- Job: the pivot on which a patrol robot's front axle beam rocks, so that all wheels stay on an uneven floor.
- Datum: the rear face of the rear frame plate; distances run forward along the pivot axis.
- Two fixed aluminium plates hold it, at 0 to 10 mm and 95 to 105 mm, each with a 12 mm reamed bore. The rear one also has an M4 thread right through it, 11 mm above the pivot axis.
- The beam hangs on it by two bronze bushes, bore 12 mm, at 10.3 to 18.3 mm and 86.7 to 94.7 mm.
- Motion: 3° each way, now and then.
- Load: 1,300 N vertically, shock included, shared by the bushes, plus a pitching moment of 34 N m from the wheel drives.
- Behind the datum face a battery stands 5.5 mm away, and is lowered past it. Nothing may catch it.
- The pivot must neither turn nor creep out.
- Dry, dusty, indoors. 120 a year.

The bushes should do the turning, so the pin has to stay still in the plates and be smooth where the bronze runs. It is turned from C45 and ground to 11.96 mm. A grinding wheel can't reach into a sharp corner under the head; the radius it leaves would hold the head off the plate, as the bore is only 0.04 mm wider than the pin. So the shank has a relief groove there, 2 mm wide and 0.3 mm deep. It leaves 8 mm of full diameter in the rear plate, and lies at the pin's end, where there is hardly any bending.

The pitching moment adds 34 N m / 76.4 mm = 445 N to one bush's 650 N. That 1,095 N acts 9.3 mm from the middle of the plate, about 10 N m, which bends a 12 mm pin to roughly 60 MPa. The bush sees 1,095 / (12 × 8) = 11 MPa.

The shank is 107 mm long, so the full diameter fills the far plate and the 1.5 mm lead-in chamfer stands outside it.

A flat head, 34 mm across and 3 mm thick, leaves 2.5 mm to the battery. One countersunk M4 screw, 11 mm off the axis, stops the pin from both turning and sliding, and lies flush. At that offset the screw head needs a radius of 15.5 mm, which sets the head's diameter.

The part in build123d (millimetres):

```python
"""Rocker pin. z = 0 is the datum face; the shank runs forward along -z, and x points up."""

from math import hypot
from build123d import *

HOUSING_W = 69
BEAM_T = 4
BEAM_PLAY = 0.7
BEAM_Y = HOUSING_W / 2 + BEAM_PLAY + BEAM_T
PIN_D = 12
PIN_HEAD = 34
PIN_SCREW = 11
PIN_RELIEF_D = 11.36  # the grinding wheel runs out here, under the head
PIN_RELIEF_L = 2
BUSH_FLANGE = 3
ROCKER_PLAY = 0.3
MEMBER_T = 10
FRONT_BAY = BEAM_Y + BUSH_FLANGE + ROCKER_PLAY + MEMBER_T / 2
CLEAR = {2: 2.4, 2.5: 2.9, 3: 3.4, 4: 4.5, 5: 5.5, 6: 6.6, 8: 9}
DOWN = (Align.CENTER, Align.CENTER, Align.MAX)


def drill(places, d, depth):
    with Locations(*places):
        Cylinder(d / 2, depth, align=DOWN, mode=Mode.SUBTRACT)


def countersink(places, d, depth):
    """For ISO 10642."""
    drill(places, CLEAR[d], depth)
    with Locations(*places):
        Cone(CLEAR[d] / 2, 1.12 * d, 1.12 * d - CLEAR[d] / 2, align=DOWN, mode=Mode.SUBTRACT)


def corners(profile):
    """A turned profile of (diameter, z) or (diameter, z, chamfer), as points (radius, z)."""
    plain, points = [Vector(p[0] / 2, p[1]) for p in profile], []
    for k, p in enumerate(profile):
        ends = [plain[k] + (plain[n % len(plain)] - plain[k]).normalized() * p[2] for n in (k - 1, k + 1)] if len(p) > 2 else [plain[k]]
        points += [(end.X, end.Y) for end in ends]
    return points


def outline(points, plane=Plane.XY):
    """A polygon; a third number rounds that corner."""
    with BuildSketch(plane) as sketch:
        turn = sum(a[0] * b[1] - a[1] * b[0] for a, b in zip(points, [*points[1:], points[0]]))
        Polygon(*[p[:2] for p in (points if turn > 0 else points[::-1])], align=None)
        for radius in {p[2] for p in points if len(p) > 2 and p[2]}:
            fillet([v for v in sketch.vertices() if any(p[2:] == (radius,) and hypot(v.X - p[0], v.Y - p[1]) < 1e-4 for p in points)], radius)
    return sketch.sketch


def half_section(profile):
    return outline(corners(profile), Plane.XZ)


PIN_L = 2 * FRONT_BAY + MEMBER_T + 2
ROCKER_PIN = [(0, 3), (PIN_HEAD, 3, 0.5), (PIN_HEAD, 0), (PIN_RELIEF_D, 0), (PIN_RELIEF_D, -PIN_RELIEF_L), (PIN_D - 0.04, -PIN_RELIEF_L),
              (PIN_D - 0.04, -PIN_L, 1.5), (0, -PIN_L)]

with BuildPart() as pin:
    revolve(half_section(ROCKER_PIN), Axis.Z)
    countersink([Pos(PIN_SCREW, 0, 3)], 4, 3)  # one screw keeps it in, and from turning

result = pin.part
```
